Design the upper half of a belt clamp. It holds the belt's end down in a toothed jaw and passes the tension screws' force to it.

Take the jaw's upper face as zero and its middle as centre. The jaw is 25 mm long, with a throat 20.3 mm wide; the back of the 20 mm belt lies in it at -7.5 mm. M3 threads in the jaw lie at y ±14.3. The clamp slides in a pocket 37.8 mm wide, under a lid at +2.9 mm.

At the outer end, two M4 screws push inward at y ±7.5 and an M3 screw pulls outward at y 0, all at -1.3 mm. The pulling screw may enter up to 12 mm.

The motor can put 184 N on the belt. Dry air; 1,000 a year.

The piece is a T in section, milled from 6061-T6 in three set-ups: from below, from above and at the outer end.

Its tongue is 20.1 mm wide, 0.1 mm clear of the throat at each side. It reaches down 7.5 mm to the belt's back along all 25 mm of the jaw. The belt's teeth then cannot climb out of their grooves.

The flange is 37.4 mm wide and guides the clamp in its pocket. It is 2.5 mm thick: an M3 countersunk head sinks in fully, and 0.4 mm remains under the lid, so the clamp can slide.

Both pushing screws land fully on the solid end, since their outer edges reach y 9.5 and the tongue 10.05. The M3 thread between them is 12 mm deep. Pulled against the two, it locks the tension without a nut.

CAD program (FreeCAD, mm):

```python
"""Belt adjuster. Holds the belt down in the jaw; the tension screws work on its +x end.

z counts from the back of the rail that the belt runs along; the jaw's upper face, the brief's zero, lies at z 51.6.
"""

import math
import FreeCAD as App
import Part
from FreeCAD import Vector

PITCH = {3: 0.5, 4: 0.7, 5: 0.8}
CORE = {3: 2.5, 4: 3.3, 5: 4.2}
CLEAR = {3: 3.4, 4: 4.5, 5: 5.5}
RUN_OUT = 2.5  # pitches of drilled hole under a blind thread
SUNK_HEAD = {3: (6.72, 2), 4: (8.96, 2.5)}  # ISO 10642: head diameter, key
BELT_PITCH = 5
TEETH = 15
BELT_BACK = 1.17
PITCH_R = TEETH * BELT_PITCH / (2 * math.pi)
AXLE_Z = 31  # above the rail's back
BACK_Z = AXLE_Z + PITCH_R + BELT_BACK
TENSION_Z = 50.3
CLAMP_L = 25
CLAMP_W = 37.4
CLAMP_SCREW_Y = 14.3
LOCK_THREAD = 12
JAW_TOP = 51.6
TONGUE_W, ADJUSTER_TOP = 20.1, 54.1
SIDES = (-1, 1)
X, Z = Vector(1, 0, 0), Vector(0, 0, 1)


def both_halves(half):
    return [*half, *[(-y, z) for y, z in reversed(half)]]


def hole(d, depth, origin, z=Z):
    return Part.makeCylinder(d / 2, depth, origin, -z)


def tapped(m, depth, origin, z=Z):
    return [hole(m, depth, origin, z), hole(CORE[m], depth + RUN_OUT * PITCH[m], origin, z)]


def countersink(m, origin, z=Z):
    d = SUNK_HEAD[m][0]
    return Part.makeCone(d / 2, m / 2, (d - m) / 2, origin, -z)


outline = both_halves([(TONGUE_W / 2, BACK_Z), (TONGUE_W / 2, JAW_TOP), (CLAMP_W / 2, JAW_TOP), (CLAMP_W / 2, ADJUSTER_TOP)])
points = [Vector(-CLAMP_L / 2, y, z) for y, z in outline]
adjuster = Part.Face(Part.makePolygon(points + points[:1])).extrude(X * CLAMP_L)

cuts = []
for s in SIDES:
    screw = Vector(0, s * CLAMP_SCREW_Y, ADJUSTER_TOP)
    cuts.append(hole(CLEAR[3], ADJUSTER_TOP - JAW_TOP, screw))
    cuts.append(countersink(3, screw))
cuts += tapped(3, LOCK_THREAD, Vector(CLAMP_L / 2, 0, TENSION_Z), X)

result = adjuster.cut(cuts).removeSplitter()
Part.show(result)
```
